Two links of a hand-bent trunking chain turn on each other about a short upright pin at the top and another at the bottom; one length has 51 such hinges, so 510,000 pins are needed a year. Measured inward from the outer face, the pin stays fixed and flush in one link's 3 mm wall, whose 6.5 mm hole widens to 8 mm over the outermost 1.3 mm, then crosses a 0.25 mm gap and carries the other link's eye, 3 mm thick with a 6.7 mm hole; cables may pass from 7.6 mm inward. Both links are PA6-GF30 V0 and swing 10.7 degrees either way in 35 °C air, and each pin takes 125 N from a pull, or 320 N when the chain is forced against its stop.

The links are nylon, so a pin moulded in the same PA6-GF30 V0 can be welded into its wall ultrasonically and needs no clip. The weld lies on the cone, which widens from 6.5 to 8 mm over 1.3 mm and also stops the pin from going in too deep.

The injection mould parts at the head, so no seam lies on the journal, which has 0.2 mm of play in the eye. At 6.25 mm long, the pin fills the eye's depth and ends clear of the cables. A 0.3 mm chamfer leads it in. A 2 mm bore from the inner end leaves 2.25 mm of wall, where a solid shank would tend to sink.

The 320 N acts at the eye's middle, 1.75 mm from the fixed wall. With a section modulus of 26.7 mm³, the shank bends at 320 x 1.75 / 26.7 = 21 MPa. The peak in the sharp root corner comes on top and is to be tested.

CAD program (CadQuery, mm):

```python
"""Hinge pin."""

import cadquery as cq

PLAY = 0.25
PIN_D, PIN_CORE, PIN_HEAD, PIN_CONE = 6.5, 2, 8, 1.3  # welded flush into one link's wall on its cone
PIN_WALL, EYE_WALL = 3, 3  # thickness of that wall and of the other link's eye
PIN_L = PIN_WALL + PLAY + EYE_WALL

pin = (
    cq.Workplane("XZ")
    .polyline([
        (0, 0),
        (PIN_HEAD / 2, 0),
        (PIN_D / 2, -PIN_CONE),
        (PIN_D / 2, -PIN_L),
        (0, -PIN_L),
    ])
    .close()
    .revolve(360, (0, 0), (0, 1))
    .faces("<Z")
    .edges()
    .chamfer(0.3)
)

core = cq.Workplane("XY").workplane(offset=-PIN_CORE).circle(PIN_CORE / 2).extrude(-PIN_L)

result = pin.cut(core)
```
